A ball screw's thin end has to run in two much larger bearings; this piece fills the difference. It belongs to a powered prosthetic knee built 12 times a year.

Zero is the upper face of the upper bearing, and we measure along the screw. Two angular-contact bearings, 15 × 35 × 11 mm, lie from 0 to −22. Their inner rings are about 21 mm across on the outside. The screw's end is 8 mm in diameter. Above, a belt pulley's hub, 28 mm across, ends at +2 and has to press on the inner rings only. Below, a locknut bears on the lower inner ring at −22. It has a nose 11 mm across that reaches up to −17, and it must clamp both rings firmly.

The pulley pushes down with up to 2.1 kN at 3,800 rpm. When the wearer's weight bends the knee, the screw pulls up instead, with up to 4.8 kN, and the locknut takes that. The place is dry and enclosed.

Two faces and two diameters have to run true: both faces of the collar, the bearing seat and the bore. Seat, shoulder and bore are turned in one chucking, and the collar's upper face is then turned parallel to the shoulder. Stainless 303 is ample: the push of 2.1 kN on the shoulder's ring, 20 mm outside and 15 mm inside, is about 15 MPa. The locknut's clamping comes on top. It needs 4.8 kN, so that the screw's upward pull never frees the pulley; together that is 6.9 kN and about 50 MPa, a quarter of the steel's yield strength.

The seat is 15.005 mm, a light press in the inner rings. The bore is 8 mm.

A collar 2 mm thick fills the gap between pulley and bearing. At 20 mm across it stays on the inner ring; the hub's own 28 mm would reach well past it.

Below the collar the sleeve is 21.5 mm long, 0.5 mm less than the two bearings. The locknut therefore meets the ring before the sleeve, and its force really clamps the bearings. A well of 11.5 mm, 5 mm deep, takes the nut's nose with 0.25 mm of play all round.

The part in CadQuery (millimetres):

```python
"""Bearing sleeve."""

import cadquery as cq

BELT_Z = -183.5
THRUST_BEARING = (15, 35, 11)
THRUST_TOP = -199.5
LEAD_IN = 0.4
SHAFT_PRESS = 0.005
JOURNAL_D = 8
PULLEY_FACE, PULLEY_HUB = 7, (28, 10.5)
PULLEY_TOP = BELT_Z + PULLEY_FACE / 2
HUB_END = PULLEY_TOP - PULLEY_FACE - PULLEY_HUB[1]
COLLAR_D = 20
SLEEVE_WELL = (11.5, 5)


def turned(points):
    """A round body from its outline of (radius, distance along the axis)."""
    return cq.Workplane("XZ").polyline(points).close().revolve(360, (0, 0, 0), (0, 1, 0))


SLEEVE_COLLAR = HUB_END - THRUST_TOP
SLEEVE_LENGTH = 2 * THRUST_BEARING[2] - 0.5

r, bore, well, floor = (THRUST_BEARING[0] + SHAFT_PRESS) / 2, JOURNAL_D / 2, SLEEVE_WELL[0] / 2, SLEEVE_WELL[1] - SLEEVE_LENGTH
sleeve = turned([
    (bore, floor), (well, floor), (well, -SLEEVE_LENGTH), (r - LEAD_IN, -SLEEVE_LENGTH), (r, LEAD_IN - SLEEVE_LENGTH),
    (r, 0), (COLLAR_D / 2, 0), (COLLAR_D / 2, SLEEVE_COLLAR),
    (bore + LEAD_IN, SLEEVE_COLLAR), (bore, SLEEVE_COLLAR - LEAD_IN),
])

result = sleeve
```
